Background: the wearer of a prosthetic hand turns it at the wrist with the other hand, and feels it click every 30°. Six sprung balls in the forearm press on this part, which turns with the hand.

Requirements, measured from the centre of the hand's spigot end:
- Balls: 4 mm, hardened, evenly spaced on a 9.5 mm radius, pressed with 15 N each.
- Holding torque: at least 0.75 N m without counting friction, the same both ways.
- Spigot end: a six-sided boss, 14.4 mm across flats and 1.3 mm high, its corners rounded to a 1 mm radius, which must drive the part.
- Assembly: it passes through a 25 mm bore with the spigot, then through a rubber seal that stands 24.4 mm wide. It stays on the spigot when the hand is taken off.
- Room along the axis: 1.6 mm from the spigot's end to the fixed floor that holds the balls.
- The balls roll on it dry or lightly greased, for years.
- Twelve are needed a year.

Balls under spring load soon mark soft metal, so this is a separate plate of tool steel O1: laser-cut, dimpled in a jig, hardened to 60 HRC and ground on both faces.

Twelve dimples on the 9.5 mm radius give the 30° steps, and all six balls drop in together. Each dimple is a 90° cone, 3 mm across. A 4 mm ball touches it on a 2.8 mm circle, just inside the edge. With 45° flanks the balls hold 6 x 15 N x 9.5 mm = 0.86 N m before friction.

The plate is 24.5 mm across to pass the bore, and 1.4 mm thick, which leaves 0.2 mm to the floor. It rubs the seal by 0.05 mm a side whenever the hand is fitted or taken off, and sharp edges could cut the rubber. Both outer edges are therefore rounded by 0.2 mm after grinding, which leaves each face 24.1 mm across, narrower than the seal. The hexagonal hole is turned so that its corners lie between dimples. A corner pointing at a dimple would reach 8.3 mm out, where the dimple already begins at 8.0 mm.

The hole is 0.2 mm wider than the boss across flats, and the plate is glued on. Loose, it would let the hand rock 1.6° each way, and could drop off when the hand is taken off.

CAD program (build123d, mm):

```python
"""Detent plate. The balls' hardened track"""

import math
from build123d import *

PLAY = 0.4  # half of it is the hexagonal hole's clearance across flats
DETENT_R = 9.5
DETENTS = 12
DIMPLE_D = 3
PLATE_D = 24.5
PLATE_T = 1.4
PLATE_EDGE = 0.2  # rounding of the rim, which rubs the wrist's seal
PLATE_HEX = 14.4
DIMPLE_HOLE_D = 1.5


def polar(r, angle, centre=(0, 0)):
    return centre[0] + r * math.cos(math.radians(angle)), centre[1] + r * math.sin(math.radians(angle))


def path(points, closed=False):
    """Lines through points (u, v) or (u, v, corner radius)."""
    corners, spots = [], [Vector(p[0], p[1]) for p in points]
    for k, (p, b) in enumerate(zip(points, spots)):
        if len(p) < 3:
            corners.append([b])
            continue
        u, v = (spots[k - 1] - b).normalized(), (spots[(k + 1) % len(spots)] - b).normalized()
        half = math.radians(u.get_angle(v)) / 2
        reach = p[2] / math.tan(half)
        corners.append([b + u * reach, b + (u + v).normalized() * (p[2] / math.sin(half) - p[2]), b + v * reach])
    edges = []
    for k, corner in enumerate(corners):
        if len(corner) == 3:
            edges.append(Edge.make_three_point_arc(*corner))
        if closed or k < len(corners) - 1:
            edges.append(Edge.make_line(corner[-1], corners[(k + 1) % len(corners)][0]))
    return Wire(edges)


def outline(points):
    face = Face(path(points, closed=True))
    return face if face.normal_at().Z > 0 else -face


DIMPLES = [polar(DETENT_R, k * 360 / DETENTS) for k in range(DETENTS)]


def plate_key(play=0.0):
    """A hexagon whose corners lie between the dimples."""
    return outline([(*polar((PLATE_HEX + play) / math.sqrt(3), 180 / DETENTS + 60 * k), 1) for k in range(6)])


def plate_outline():
    with BuildSketch() as sketch:
        Circle(PLATE_D / 2)
        add(plate_key(PLAY / 2), mode=Mode.SUBTRACT)
    return sketch.sketch


with BuildPart() as part:
    extrude(plate_outline(), amount=PLATE_T)
    fillet(part.edges().sort_by(SortBy.LENGTH)[-2:], PLATE_EDGE)  # the rim's two circles are the longest edges
    with Locations(*((x, y, PLATE_T) for x, y in DIMPLES)):
        CounterSinkHole(DIMPLE_HOLE_D / 2, DIMPLE_D / 2, counter_sink_angle=90)

result = part.part
```
